Rear housing and cylinder of a pneumatic magnetic gripper. Positions run rearward from the seam with the head, and from the centre line.

- Piston: 32 mm bore; its rear buffer lands on a flat floor at 30.6 mm. Stroke 20 mm, within 0.2 s, without outside flow valves.
- Steel disc, 15.8 x 1.5 mm, on the floor's centre, standing 1.2 mm proud.
- Head: 40 mm square with 3.8 mm corner chamfers; spigot 31.9 x 1.8 mm; O-ring on the seam out to 36.4 mm diameter; 2.5 mm dowel standing out 4 mm at (11.2, -17.2).
- Four M3 x 30 cap screws from the rear on a 30 mm square, 7 mm into the head.
- G1/8 port, 8 mm stud, top face, at 39.5 mm.
- Two M4 threads in each side, 12 mm apart, at 39.5 mm.
- G1/4 thread, 12 mm stud, rear centre.
- Air 6 bar, proof 9 bar. At most 55 mm long.
- 3,000 a year.

The bore is blind, so the only joint to seal is the one at the head. Behind its floor stands a solid end wall of 15.4 mm, which makes the body 46 mm long and holds the air port, the side threads and the mounting thread.

The G1/4 hole is 13 mm deep. Its 8.3 mm of full thread run out into a relief, so the 12 mm stud seats on its shoulder. That leaves 2.1 mm of wall to the disc's shallow seat.

A 1 mm throttle runs from the floor into the port, below the fitting's end, and paces the piston. Counterbores 23 mm deep bring the screw heads to the right depth and leave 2.2 mm of wall beside the bore.

I mill it from square bar in 6061-T6, with outline, bore and seam face in one clamping. The bore is hard anodised and polished for the sliding seal. A 30° lead-in eases the seal past the edge.

The model, in OpenSCAD:

```openscad
// Body.

$fn = 96;
eps = 0.01;

SIDE = 40;
CORNER = 3.8;  // chamfer of the four long edges
HEAD_L = 15;
BODY_L = 46;
END_BREAK = 0.3;
SEAM_BREAK = 0.2;
DRILL_POINT = 140;
TAP_LEAD = 2;  // pitches by which a tap's tip runs ahead of its full thread
PORT_D = 9.728;
PORT_PITCH = 0.907;
PORT_CORE = 8.8;
PORT_MOUTH = 10.3;
PORT_THREAD_L = 8;
FRONT_STATION = 7.5;  // front port and side threads, from the head's front face
STATION_PITCH = 47;
REAR_STATION = FRONT_STATION + STATION_PITCH - HEAD_L;  // from the seam
REAR_TAP_L = round((PORT_THREAD_L + TAP_LEAD * PORT_PITCH) * 10) / 10;
REAR_PORT_L = 11.2;  // blind
THROTTLE_D = 1;
THROTTLE_Y = 9.5;
THROTTLE_L = 5;
M4_D = 4;
M4_PITCH = 0.7;
M4_CORE = 3.3;
SIDE_SPAN = 12;
SIDE_MOUTH = 4.6;
SIDE_THREAD_L = 5;
SIDE_DRILL_L = 7.5;
SIDE_TAP_L = SIDE_THREAD_L + TAP_LEAD * M4_PITCH;
SIDES = [-1, 1];  // the far side repeats the near side's threads
MOUNT_D = 13.157;
MOUNT_MOUTH = 13.8;
MOUNT_THREAD_L = 8.3;
MOUNT_RELIEF_D = 13.4;
MOUNT_DEPTH = 13;
M3_CLEAR = 3.4;
TIE_SPAN = 30;
TIE_SINK_D = 6;
TIE_SINK_L = 23;
TIE_SINK_MOUTH = 6.4;
DOWEL_AT = [11.2, -17.2];
DOWEL_SLIP_D = 2.7;
DOWEL_ROOM_L = 5;
DOWEL_MOUTH = 3.1;
BORE_D = 32;
BORE_L = 30.6;
BORE_LEAD = 0.6;  // eases the seals in
LEAD_ANGLE = 30;
PLATE_SEAT_D = 16;
PLATE_SEAT_L = 0.3;
TIES = [for (p = [[1, 1], [-1, 1], [-1, -1], [1, -1]]) p * TIE_SPAN / 2];
SIDE_ROWS = [-SIDE_SPAN / 2, SIDE_SPAN / 2];
LEAD_SLOPE = tan(LEAD_ANGLE);

function point_length(d, angle = DRILL_POINT) = d / 2 / tan(angle / 2);

// The room of a hole down from z = 0: countersunk to mouth, and tapped, reamed
// or counterbored to step = [diameter, length].
module hole(d, depth, mouth = 0, step = false, flat = false) {
    top = step ? step[0] : d;
    rotate_extrude()
        polygon(concat(
            [[0, eps], [max(mouth, top) / 2, eps]],
            mouth > 0 ? [[mouth / 2, 0], [top / 2, (top - mouth) / 2]] : [],
            step ? [[top / 2, -step[1]], [d / 2, -step[1]]] : [],
            [[d / 2, -depth], [0, -depth - (flat ? 0 : point_length(d))]]
        ));
}

module section() {
    hull() {
        square([SIDE, SIDE - 2 * CORNER], center = true);
        square([SIDE - 2 * CORNER, SIDE], center = true);
    }
}

// The chamfered square that head and body share.
module block(length, front_break, rear_break) {
    hull() {
        linear_extrude(eps)
            offset(delta = -front_break) section();
        translate([0, 0, front_break])
            linear_extrude(length - front_break - rear_break) section();
        translate([0, 0, length - eps])
            linear_extrude(eps)
                offset(delta = -rear_break) section();
    }
}

// One air port, and the side threads in line with it. Threads are drawn to the tap's tip.
module station(z, tap_length, depth) {
    translate([0, SIDE / 2, z])
        rotate([-90, 0, 0])
            hole(PORT_CORE, depth, PORT_MOUTH, [PORT_D, tap_length], flat = true);
    for (s = SIDES, y = SIDE_ROWS)
        translate([s * SIDE / 2, y, z])
            rotate([0, s * 90, 0])
                hole(M4_CORE, SIDE_DRILL_L, SIDE_MOUTH, [M4_D, SIDE_TAP_L]);
}

module bore() {
    r = BORE_D / 2;
    floor_z = BORE_L + PLATE_SEAT_L;
    rotate_extrude()
        polygon([
            [0, -eps],
            [r + BORE_LEAD * LEAD_SLOPE, -eps],
            [r + BORE_LEAD * LEAD_SLOPE, 0],
            [r, BORE_LEAD],
            [r, BORE_L],
            [PLATE_SEAT_D / 2, BORE_L],
            [PLATE_SEAT_D / 2, floor_z],
            [0, floor_z]
        ]);
}

difference() {
    block(BODY_L, SEAM_BREAK, END_BREAK);

    // Blind bore, with the latch plate's seat in its floor
    bore();

    // Grip port, its throttle and the side threads, all in the solid end wall
    station(REAR_STATION, REAR_TAP_L, REAR_PORT_L);
    translate([0, THROTTLE_Y, BORE_L])
        rotate([180, 0, 0])
            hole(THROTTLE_D, THROTTLE_L);

    // Rear mounting thread and its relief
    translate([0, 0, BODY_L])
        hole(MOUNT_D, MOUNT_DEPTH, MOUNT_MOUTH, flat = true);
    translate([0, 0, BODY_L - MOUNT_DEPTH])
        cylinder(d = MOUNT_RELIEF_D, h = MOUNT_DEPTH - MOUNT_THREAD_L);

    // Screw holes and dowel hole
    for (p = TIES)
        translate([p[0], p[1], BODY_L])
            hole(M3_CLEAR, BODY_L + eps, TIE_SINK_MOUTH, [TIE_SINK_D, TIE_SINK_L]);
    translate([DOWEL_AT[0], DOWEL_AT[1], 0])
        rotate([180, 0, 0])
            hole(DOWEL_SLIP_D, DOWEL_ROOM_L, DOWEL_MOUTH);
}
```
